A press brake punch holder grips its front punch with this rocking plate, worked by a lever screw. In mm, x runs forward from the bend line, y up from the punch seat, z from mid-length.
- Press a 13×30 tang, front face x=20, at y=23.5 with at least 8 kN; row length 150.
- Pivots at (y, z)=(39, ±50): Ø12 shanks, R10 ball washers centred x=40; Ø16 springs behind, ending at x=27.
- Tr18×4 screw at (71, 0) thrusts 5.3 kN against a sprung cup at x=21, 1 proud of the block's face, x=20.
- Key access to Ø16 screw heads at (39, ±25); Ø16×6.5 tie-screw head at (39, 0), 0.7 slack.
- Sprung hook strip, 6.4 wide, y=8.5, back at x=24, with ribs between the springs to x=25.5, retreating 1, on M3 screws in Ø4.2 sleeves with Ø5.6 springs at z=±23.25 and ±69.75; rubber bar, 6 wide, y=17.2, M2.5 screws at z=±72.
- Pressed Ø5.5 stop pin at (51.5, -12).
- Notch above: half width 28 at y=87.5, widening 45° downward.
- Oil, scale; 1,500 yearly.

The plate is a two-armed lever. The screw acts 71 - 39 = 32 mm above the pivots and the tang 39 - 23.5 = 15.5 mm below, so 5.3 kN becomes 5.3 x 32 / 15.5 = 10.9 kN before friction.

Along the pivot row 59 mm of solid width remains between the holes, 13 mm thick: 5,300 x 32 / (59 x 13² / 6) = 102 MPa. The web above the screw may see some 300 MPa, an estimate to be tested. Hence 42CrMo4, yielding at 750 MPa, milled all over.

A hardened land 4 mm wide presses the tang. It is ground 1.3° off square, so it lies flat once the plate has rocked shut. Below it the face stands back 0.8 mm; above, a 2.7 mm relief leaves 3 mm to the block for rocking. Pivot holes of 14 mm give the shanks room too.

Strip and bar lie in channels 6.2 mm deep, open at both ends for the cutter. That depth ends the strip's retreat at 1 mm. The top narrows to a tab that fits the notch.

The part in build123d (millimetres):

```python
"""Front plate. Its x = 0 is the land's top edge, 20.3 before the bend line; y and z are the holder's."""

from math import radians, tan
from build123d import *

LENGTH = 150
EDGE = 0.6
CORE = {2.5: 2.05, 3: 2.5, 5: 4.2, 10: 8.5, 16: 14, 18: 14, 27: 25.5}  # tap drills
PITCH = {2.5: 0.45, 3: 0.5, 5: 0.8, 10: 1.5, 16: 2, 18: 4, 27: 1.5}
BOLT_CBORE = 18
TANG = 13
TONGUE_X = 7
WEB_X = 12
BLOCK_X = 20
ROW_Y, ROW_PITCH = 39, 25
REAR_ZS = (-ROW_PITCH, ROW_PITCH)
PIVOT_ZS = (-2 * ROW_PITCH, 2 * ROW_PITCH)
AXIS_Y = 71  # lever screw
CORNER_R = 6
FRONT_X = 20.3
PLATE_T = 15.7
FRONT_H, TAB_Y, TAB_Z, FRONT_TOE = 52, 84.5, 27, 12
BEVEL_Y = 20
LAND_Y, LAND_W, SET_BACK = 23.5, 4, 0.8  # under the land the face stands back, clear of the punch
LAND_FOOT, LAND_TOP = LAND_Y - LAND_W / 2, LAND_Y + LAND_W / 2
LAND_SLOPE = (FRONT_X - TONGUE_X - TANG) / (ROW_Y - LAND_TOP)  # rocked shut, the front land lies flat on the tang
RELIEF, RELIEF_EDGE = 2.7, 1.5
RELIEF_Y = LAND_TOP + RELIEF_EDGE
CHANNEL_W, CHANNEL_DEPTH, STRIP_Y, BAR_Y = 6.5, 6.2, 8.5, 17.2
ROCK_HOLE, TIE_HOLE, TIE_SLACK = 14, 12.5, 0.7  # room for the plate to rock
TIE_HEAD_H = 6.5
TIE_CBORE_DEPTH = TIE_HEAD_H + TIE_SLACK
BALL_R, BALL_OUT = 10, 4  # pivot seats; their centres lie this far before the plate
SPRING_SEAT_D = 17.5
STRIP_BACK = 3.7
STRIP_PITCH = 46.5
STRIP_ZS = [k * STRIP_PITCH for k in (-1.5, -0.5, 0.5, 1.5)]
SLEEVE_L = 6.5
STRIP_CLEAR, STRIP_CBORE, STRIP_HEAD_X = 4.5, 8, STRIP_BACK + SLEEVE_L
POCKET_D, POCKET_X = 6, 8.9
BAR_SCREW = 2.5
BAR_TAP = 5.5
BAR_ZS = (-72, 72)
FRONT_SPRING = (1.3, 16, 5, 19, 15)  # light, so that the plate's weight opens the empty jaw against their friction
SPRING_SEAT = WEB_X + FRONT_SPRING[-1] - FRONT_X
SCREW, SCREW_L = 18, 22  # Tr18 x 4, ISO 2904, greased; its lead angle of 4.5 degrees locks itself
THREAD_ANGLE = 30
THREAD_H = 2.25
NUT_ROOT_W = 1.35
LEVER_ANGLE = 4
STOP_AT = (51.5, -12)
STOP_HOLE = 5.5
CUP_PROUD = 1
TIP_X = BLOCK_X + CUP_PROUD
LAND_PLANE = Plane((0, LAND_TOP, 0), z_dir=(1, LAND_SLOPE, 0))


def front(x, y, z=0):
    """A place whose z axis points to the front."""
    return Location((x, y, z), (0, 90, 0))


def rear(x, y, z=0):
    """A place whose z axis points to the rear."""
    return Location((x, y, z), (0, -90, 0))


def both_ends(half):
    """An outline that is symmetric about its first axis."""
    return half + [(y, -z) for y, z in reversed(half)]


END = LENGTH / 2
FRONT_OUTLINE = both_ends([(TAB_Y, TAB_Z), (FRONT_H, TAB_Z + TAB_Y - FRONT_H), (FRONT_H, END), (0, END)])


def plate_face(outline):
    """A plate's outline: corners chamfered at the ends, rounded between them."""
    with BuildSketch() as face:
        Polygon(*outline, align=None)
        between = [v for v in vertices() if abs(v.Y) < END]
        if between:
            fillet(between, CORNER_R)
        chamfer([v for v in vertices() if abs(v.Y) > END - EDGE], EDGE)
    return face.sketch


def clamp_plate(outline, toe, relief_top):
    """The plate before its pivots and thread: bevel, land, relief, two channels and their screw holes."""
    with BuildPart() as plate:
        with BuildSketch(Plane.YZ):
            add(plate_face(outline))
        extrude(amount=PLATE_T)
        split(bisect_by=Plane((toe, 0, 0), z_dir=(-BEVEL_Y, PLATE_T - toe, 0)))
        outer = [e for e in edges() if min(v.X for v in e.vertices()) > toe - EDGE]
        knee = ShapeList(outer).sort_by_distance((PLATE_T, BEVEL_Y, 0))[0]
        chamfer([e for e in outer if e != knee], EDGE)
        chamfer(faces().sort_by(Axis.X)[0].edges(), EDGE)
        with BuildSketch():
            Polygon((0, LAND_TOP), (RELIEF_EDGE, RELIEF_Y), (RELIEF, RELIEF_Y), (RELIEF, relief_top), (0, relief_top), align=None)
            Polygon((0, 0), (SET_BACK + EDGE, 0), (SET_BACK, EDGE), (SET_BACK, LAND_FOOT), (0, LAND_FOOT), align=None)
            with Locations((0, STRIP_Y), (0, BAR_Y)):
                Rectangle(2 * CHANNEL_DEPTH, CHANNEL_W)
        extrude(amount=END, both=True, mode=Mode.SUBTRACT)
        with Locations([front(PLATE_T, STRIP_Y, z) for z in STRIP_ZS]):
            CounterBoreHole(STRIP_CLEAR / 2, STRIP_CBORE / 2, PLATE_T - STRIP_HEAD_X)
        with Locations([rear(0, STRIP_Y, z) for z in STRIP_ZS]):
            Hole(POCKET_D / 2, POCKET_X)
        with Locations([rear(0, BAR_Y, z) for z in BAR_ZS]):
            CounterBoreHole(CORE[BAR_SCREW] / 2, BAR_SCREW / 2, CHANNEL_DEPTH + BAR_TAP)
    return plate.part


def thread_groove(root_r, root_w, way):
    """One turn of the clamp thread's groove, which opens outward (1) or inward (-1)."""
    deep = THREAD_H + 0.2
    with BuildPart() as groove:
        with BuildSketch(Plane.XZ):
            Polygon(*both_ends([(root_r, root_w / 2), (root_r + way * deep, root_w / 2 + deep * tan(radians(THREAD_ANGLE / 2)))]), align=None)
        sweep(path=Edge.make_helix(PITCH[SCREW], PITCH[SCREW], root_r), is_frenet=True)
    return groove.part


with BuildPart() as plate:
    add(clamp_plate(FRONT_OUTLINE, FRONT_TOE, TAB_Y))
    split(bisect_by=LAND_PLANE)
    with Locations([front(PLATE_T + BALL_OUT, ROW_Y, z) for z in PIVOT_ZS]):
        Sphere(BALL_R, mode=Mode.SUBTRACT)
        Hole(ROCK_HOLE / 2)
    with Locations([rear(0, ROW_Y, z) for z in PIVOT_ZS]):
        Hole(SPRING_SEAT_D / 2, SPRING_SEAT)
    with Locations([front(PLATE_T, ROW_Y, z) for z in REAR_ZS]):  # key holes to the rear screws
        Hole(BOLT_CBORE / 2)
    with Locations(front(PLATE_T, ROW_Y)):
        CounterBoreHole(TIE_HOLE / 2, BOLT_CBORE / 2, TIE_CBORE_DEPTH)
    with Locations(front(PLATE_T, *STOP_AT)):
        Hole(STOP_HOLE / 2)
    with Locations(front(PLATE_T, AXIS_Y)):
        Hole(CORE[SCREW] / 2)
    groove = thread_groove(CORE[SCREW] / 2 + THREAD_H, NUT_ROOT_W, -1)
    for z in range(-PITCH[SCREW] // 2, SCREW_L - PITCH[SCREW], PITCH[SCREW]):
        add(front(TIP_X - FRONT_X + z, AXIS_Y) * Rot(Z=LEVER_ANGLE) * groove, mode=Mode.SUBTRACT)

result = plate.part
```
